- A vehicle lifts a loaded rack from below; this piece of the rack finds one of the vehicle's two pins and centres the rack on it.
- Datum: pin axis, at the underside of the rack's two bearers; z up.
- Bearers: 40 × 40 steel tubes along y, inner faces at x = ±143. They rest on the vehicle, and this piece must not.
- A plate closes the rack at z = 40.
- Pin: 39.6 mm shank up to z = 10, then a 45° point that ends at z = 28 with a 2 mm radius.
- The rack may stand 15 mm off, and must end within 1 mm.
- Worst load: the 600 kg rack on two pin points, 2.9 kN upwards here.
- Room along y: 200 mm.
- 300 a year.

The pin's point can carry half the rack in the middle of a 286 mm span. That is 2,900 × 286/4 = 207,000 N mm. A flat strip, 126 × 6 with the hole in it, would see about 400 MPa, above the yield of S355. With its long edges bent up the same thickness becomes a channel 36 high, at about 55 MPa as a beam. The rim of the hole bends locally as well; I estimate 180 MPa there, still to be tested.

So it is laser-cut from 6 mm S355, bent with an inside radius of 14, and welded between the bearers, which it just fills. It opens upwards. The base runs from z = 2 to 8, so it never touches the vehicle, and the shank, straight up to 10, passes right through it. The edges end at 38, below the rack's plate.

The hole is 40.4 mm: 0.4 mm of play each way, and a catch of 20.2 − 2 = 18 mm.

The model, in CadQuery:

```python
"""Hole locator. Drawn from its own underside on the pin's axis: z = 0 here lies 2 above the underside of the bearers."""

import cadquery as cq

RACK_PIN_D = 40
TUBE = 40
LEG_X = 163
LOCATOR = (2 * LEG_X - TUBE, 126, 36)
LOCATOR_T = 6
LOCATOR_R = 14

length, width, height = LOCATOR

inside = (
    cq.Workplane("XY", origin=(0, 0, LOCATOR_T))
    .box(length, width - 2 * LOCATOR_T, height - LOCATOR_T, centered=(True, True, False))
    .edges("|X and <Z")
    .fillet(LOCATOR_R)
)
channel = (
    cq.Workplane("XY")
    .box(length, width, height, centered=(True, True, False))
    .edges("|X and <Z")
    .fillet(LOCATOR_R + LOCATOR_T)
    .cut(inside)
    .faces("<Z")
    .workplane(origin=(0, 0, 0))
    .hole(RACK_PIN_D + 0.4)
)

result = channel
```
